This is the moving half of a fridge door's closer. It turns with the door, climbs a fixed cam below it and squeezes a spring above. We need 2,000 a year.

It works in a steel tube, 27 square inside with corners of radius 1.5, which must turn it. Heights are from the door's lower edge. The fixed cam's teeth stand on a flat at 20, in a ring from 16.4 to 26 in diameter. There are two, opposite each other. Each rises 20 over 97 degrees, stays level for 8, then falls at 2 per 30 degrees and ends at 127. Seen from above, they rise counter-clockwise, which is also the way the door opens. With the door shut, each starts facing the middle of a wall of the tube. When the door is shut, your teeth should rest 12 degrees up these ramps.

The spring is 25 outside and 17.4 inside. Its lower end is at 72.5 with the door shut, and rises 17.5 as the door opens. It presses with 390 N, then 540 N, which gives up to 6.4 N m of twist without friction, and about 10 N m with it, as the door is pulled open. A fixed spindle, 14.95 thick, ends at 31. Grease goes in at assembly only.

The square tube can do the turning, so the body is a square block and needs no key. It is 26.4 across, with 0.3 of room on each side. The twist of 10 N m, friction included, presses on the four walls with about 10,000 / (4 x 9.9) = 250 N each.

The block is 30 long, which fills the space between teeth and spring. That length also guides it: with 0.6 of play in all, it can lean by only about 1 degree.

Two teeth hang below, 20 high, with the same ramp, crest and fall as those they meet. Ramps of equal pitch touch along a face instead of at a point, and the paired crests give the door a level stretch on which to stay open. The teeth's ring is 16.4 inside, so it passes round the spindle.

A 16 mm bore runs through the block. It is smaller than the spring's inside, so the spring's end is fully supported. The part is cast in 42CrMo4, because its faces twist, and hardened because they slide under load.

The model, in build123d:

```python
"""Sliding cam. z = 0 is the block's underside, 42.5 above the door's lower edge when the door is shut; x then points to the start of a fixed tooth."""

from build123d import *

CAM_D = 26.4
CAM_BORE = 16
FOLLOWER_L = 30
LIFT, RAMP, PRELOAD = 20, 97, 12  # the cams rise by LIFT over RAMP degrees, and stand PRELOAD up it when the door is shut: with 4 of play they top out at 89
CREST, FALL, BACK_RAMP = 8, 2, 30  # on their level crests and on the fall behind these, the door stays open


def twisted_wedge(z, start, rise, turn):
    """A sector that begins at the angle start and turns as it rises."""
    with BuildSketch() as wedge:
        Polygon(*[Vector(r, 0).rotate(Axis.Z, start + a) for r, a in ((3, 0), (CAM_D, 0), (CAM_D, 70), (CAM_D, 140), (3, 140))], align=None)
    return Pos(0, 0, z) * Solid.extrude_linear_with_rotation(wedge.face(), (0, 0, 0), (0, 0, rise), turn)


def cam_teeth():
    """Two teeth, each with a helical ramp, a crest and a short ramp back, standing on z = 0."""
    with BuildPart() as p:
        with BuildSketch(Plane.XZ), Locations((CAM_BORE / 2 + 0.2, 0)):
            Rectangle((CAM_D - CAM_BORE) / 2 - 0.4, LIFT, align=Align.MIN)
        revolve(axis=Axis.Z, revolution_arc=RAMP + BACK_RAMP)
        add(twisted_wedge(0, 0, LIFT, RAMP), mode=Mode.INTERSECT)
        add(twisted_wedge(LIFT - 2 * FALL, RAMP + CREST + 2 * BACK_RAMP, 3 * FALL, -3 * BACK_RAMP), mode=Mode.SUBTRACT)
        add(p.part.rotate(Axis.Z, 180))
    return p.part


with BuildPart() as p:
    with BuildSketch():
        RectangleRounded(CAM_D, CAM_D, 3)
        Circle(CAM_BORE / 2, mode=Mode.SUBTRACT)
    extrude(amount=FOLLOWER_L)
    add(Rot(0, 0, RAMP + PRELOAD) * Rot(180, 0, 0) * cam_teeth())

result = p.part
```
